We need 20,000 driven rear axles a year for an indoor toy car. Measure x in mm along the axle from the car's centreline.

A plastic hub is pressed on each end. Its bore is 1.96, grips from x ±20.8 outward and has its floor at x ±27, which should meet the axle's end. The axle turns at 425 rpm in plastic slots 2.1 wide, from x ±16.8 to ±18.5. A gear with a 2.36 bore, 4 long, sits from x 0.7 to 4.7 and is pushed on from the +x end, before the hubs. It must arrive there without a jig.

The stalled motor puts 3.7 mN m through the gear. A hand on the bonnet adds about 1.1 N at each wheel, 9.15 outside the middle of its slot. Within 2.2 of the axis there is free room beside the gear, on its -x side as far as x -0.7. Past that, the car's floor lies 1.25 below the axis.

The loads are small. In a 2 mm wire the torque gives 3.7 / 1.57 = 2.4 MPa of shear, and the wheels bend it to 1.1 x 9.15 / 0.785 = 13 MPa. The bores and slots set the diameter, and the hubs' stops set the length of 54.

What needs thought is the gear. If its seat were as thin as the wire, the gear would scrape over the hub's knurl on its way in. So the seat is upset to 2.4. A 2.36 bore then passes the knurl, 2.08 over its crests, and grips only at the end of its travel. A shoulder 3.2 across and 0.8 thick stops it at x 0.7.

Cold heading forms seat and shoulder in two blows from boron steel wire, with no chips and no second piece. The seat's last 0.5 is a cone that leads the gear on, and both ends are chamfered 0.25 for the hubs.

Plain steel would hold hubs and gear only by a squeeze of 0.04, which fades as the plastic creeps. So cross knurls of 0.4 pitch are rolled on: from x ±20.8 to ±25.3, 2.08 over their crests, and on the seat from x 1.2 to 4.1, 2.48 over them. Their crests stand 0.12 over the bores, across the diameter, and bite into the plastic. The seat's knurl starts 0.5 from the shoulder, which leaves room for the edge of the dies.

CAD program (CadQuery, mm):

```python
"""Drive axle. Its z is the brief's x, from the car's centreline."""

import math

import cadquery as cq

AXLE_D, AXLE_L, AXLE_POINT = 2, 54, 0.25
PINION_X = 0.8
PINION_HUB_L = 4
PINION_W = 3
COUNTER_WHEEL_W = 1.6
COUNTER_WHEEL_X = PINION_X + PINION_HUB_L + PINION_W / 2
GEAR_L = 4
GEAR_GAP = 0.8
GEAR_X = COUNTER_WHEEL_X - COUNTER_WHEEL_W / 2 - GEAR_GAP  # flat face of the axle gear
SEAT_D, SEAT_LEAD, SHOULDER_D, SHOULDER_T = 2.4, 0.5, 3.2, 0.8  # upset on the drive axle for its gear
KNURL_PITCH, KNURL_RISE, KNURL_POINT = 0.4, 0.08, 0.1  # cross knurls, so much larger over their crests than the steel they are rolled on; length of a point
KNURLS = ((AXLE_D, -25.3, 12, 16), (SEAT_D, 1.2, 8, 19), (AXLE_D, 20.8, 12, 16))  # steel's diameter, start, rows along it, points round it


def make_axle():
    return cq.Workplane("XY").cylinder(AXLE_L, AXLE_D / 2).faces("|Z").edges().chamfer(AXLE_POINT)


def gear_seat():
    # In (r, z): the shoulder that stops the gear, and the seat, so thick that the gear passes a hub's knurl without touching it
    stop, wire, seat, rim = GEAR_X - GEAR_L, AXLE_D / 2, SEAT_D / 2, SHOULDER_D / 2
    back = stop - SHOULDER_T
    return [(wire, back - 0.2), (wire + 0.2, back), (rim - 0.2, back), (rim, back + 0.2), (rim, stop - 0.1), (rim - 0.1, stop), (seat, stop), (seat, GEAR_X - SEAT_LEAD), (wire, GEAR_X)]


def knurl_outline(d, points):
    # One row of points, seen along the axle
    low, crest = (d - KNURL_RISE) / 2, (d + KNURL_RISE) / 2
    outline = []
    for i in range(points):
        a = 2 * math.pi * (i + 0.5) / points
        for r, t in ((low, -0.15), (crest, 0), (low, 0.15)):
            outline.append((r * math.cos(a) - t * math.sin(a), r * math.sin(a) + t * math.cos(a)))
    return outline


seat = cq.Workplane("XZ").polyline(gear_seat()).close().revolve(360, (0, 0, 0), (0, 1, 0))
axle = make_axle().union(seat)

# Knurls under hubs and gear: raised points, joined inside the steel; the shallow furrows between them are left to the dies
for d, start, rows, points in KNURLS:
    ring = cq.Workplane("XY").polyline(knurl_outline(d, points)).close().extrude(KNURL_POINT).val()
    knurl = (
        cq.Workplane("XY")
        .pushPoints([(0, 0, start + row * KNURL_PITCH) for row in range(rows)])
        .eachpoint(lambda loc: ring.moved(loc))
    )
    axle = axle.union(knurl)

result = axle
```
